We need the block that backs the ten contact springs of a breaker pole and swings with the contact fingers. Sizes are forward of and above its pivot axis, block upright.

- Steel cheeks, 66 mm apart, hold it by an 8 mm pin (23 forward, 89 up) and a 6 mm pin (20.5 forward, 38 up).
- A 6 mm thick link drives the 8 mm pin at mid-width.
- Fingers stand at 6.03 mm pitch, front edges 8 mm forward, hinged 48 mm up. They swing 7° toward the block. From 94 mm up their front edges slope back, by at least 2 mm in 27.
- The springs are 6 mm in diameter and 16 mm long as fitted, and press with up to 95 N each. They must act at least 22 mm above the hinge, or 14 mm for the middle two.
- Two rubber buffers, 25 mm either side of the middle, stop it at 27 forward, 68 up.

Arcs burn just above, and no current may pass from finger to finger through the springs. 60,000 a year.

Compression-moulded BMC suits this block. It insulates the springs' seats, doesn't soften near the arc, and forms ten pockets in one shot.

The pockets are 6.5 mm wide, more than the 6.03 mm pitch, so in one row they would run together. I stagger them at 70 and 78 mm up. One of the middle pair drops to 62, because at 78 it would break into the link's slot, which starts at 79.5. Each pocket is 10 mm deep and has a 3 mm floor.

The block is 13 mm thick. As a beam between the cheeks it sees 950 × 66 / 8 = 7,800 N·mm on about 43 × 13² / 6 = 1,200 mm³, or 6.5 MPa.

Its rear face is 14 mm forward, which just lets the fingers swing their 7°. Round the 8 mm pin it thickens to 17 mm, since the bore would otherwise break through the front. The slot there is 6.6 mm wide for the link.

CAD program (build123d, mm):

```python
"""Carrier. The origin is on the pivot axis at mid-width; y points up, forward is -x, and z runs along the axis."""

import math
from build123d import *

CUT = Mode.SUBTRACT
DRAFT = 0.5
PLAY = 0.3  # on each side of the link
LINK_T = 6
PIN_D = 8
CARRIER_FACE = -14
CARRIER_BACK = -27
CARRIER_HALF = 33
CARRIER_LUG = (-23, 89)
CARRIER_DOWEL = (-20.5, 38)
CARRIER_BORES = ((PIN_D + 0.15, CARRIER_LUG), (6, CARRIER_DOWEL))
FINGERS = 10
FINGER_PITCH = 6.03
FINGER_HALF = 8
FINGER_SPRING_L = 16
FINGER_SPRINGS_V = (70, 78, 70, 78, 70, 62, 70, 78, 70, 78)
PAIR_IN = LINK_T / 2 + PLAY  # half the width of the link's slot


def face_of(edges):
    face = Face(Wire(edges))
    return Sketch([face if face.normal_at().Z > 0 else -face])


def outline(*corners):
    """A closed outline through corners (u, v) or (u, v, radius)."""
    ends = []
    for k, corner in enumerate(corners):
        before, here, after = (Vector(*corners[(k + i) % len(corners)][:2]) for i in (-1, 0, 1))
        if len(corner) < 3 or not corner[2]:
            ends.append((here, None, here))
            continue
        a, b = (before - here).normalized(), (after - here).normalized()
        half = math.radians(a.get_angle(b)) / 2
        run = corner[2] / math.tan(half)
        ends.append((here + a * run, here + (a + b).normalized() * corner[2] * (1 / math.sin(half) - 1), here + b * run))
    edges = []
    for (start, middle, end), (following, _, _) in zip(ends, ends[1:] + ends[:1]):
        if middle is not None:
            edges.append(Edge.make_three_point_arc(start, middle, end))
        if (following - end).length > 1e-6:
            edges.append(Edge.make_line(end, following))
    return face_of(edges)


def rect(u0, u1, v0, v1, radius=0):
    return outline((u0, v0, radius), (u1, v0, radius), (u1, v1, radius), (u0, v1, radius))


def discs(diameter, *centres):
    return Sketch([Face(Wire.make_circle(diameter / 2, Plane((*c[:2], 0)))) for c in centres])


def several(sketches):
    return Sketch([face for sketch in sketches for face in sketch.faces()])


def pad(plane, sketch, amount, mode, draft, blend, corners):
    way = plane.z_dir * math.copysign(1, amount)
    faces = [face if amount > 0 else -face for face in (plane * sketch).faces()]
    prisms = extrude(Sketch(faces), abs(amount), dir=way, mode=Mode.PRIVATE if draft or blend else mode).solids()
    if draft:
        prisms = [prism.draft([face for face in prism.faces() if abs(face.normal_at().dot(way)) < 0.5], Plane(plane.origin, z_dir=way), draft) for prism in prisms]
    if corners:
        prisms = [prism.fillet(corners, [edge for edge in prism.edges() if abs((edge % 0.5).dot(way)) > 0.5]) for prism in prisms]
    if blend:
        prisms = [prism.fillet(blend, prism.faces().sort_by(Axis(plane.origin, way))[-1].edges()) for prism in prisms]
    if draft or blend:
        add(prisms, mode=mode)


def along_x(sketch, start, end, mode=Mode.ADD, draft=0, blend=0, corners=0):
    """Extrudes a sketch in (y, z); with draft it narrows toward the end. corners rounds the drafted edges, and blend those at the end."""
    pad(Plane.YZ.offset(start), sketch, end - start, mode, draft, blend, corners)


def along_z(sketch, start, end, mode=Mode.ADD, draft=0, blend=0, corners=0):
    """Extrudes a sketch in (x, y)."""
    pad(Plane.XY.offset(start), sketch, end - start, mode, draft, blend, corners)


FINGER_SPRING = (1.1, 6, 7, 18.4, FINGER_SPRING_L)  # presses: 43 N open, 70 to 95 N closed
FINGERS_X = [(k - (FINGERS - 1) / 2) * FINGER_PITCH for k in range(FINGERS)]
FINGER_SPRINGS = list(zip(FINGERS_X, FINGER_SPRINGS_V))

face, back, (u, v), slot = CARRIER_FACE, CARRIER_BACK, CARRIER_LUG, PAIR_IN
with BuildPart() as carrier:
    along_z(outline((face, 30), (face, v + 8.2), (u - 8, v + 8, 7.9), (u - 8, v - 4, 6), (back, v - 10, 3), (back, 30.2, 2)), -CARRIER_HALF, CARRIER_HALF)
    along_x(rect(v - 9.5, v + 10, -slot, slot), face, u - 8, CUT, -DRAFT)  # for the pole link
    along_x(discs(FINGER_SPRING[1] + 0.5, *[(v, x) for x, v in FINGER_SPRINGS]), face, -FINGER_HALF - FINGER_SPRING_L, CUT, DRAFT)
    along_z(several(discs(*bore) for bore in CARRIER_BORES), -CARRIER_HALF, CARRIER_HALF, CUT)

result = carrier.part
```
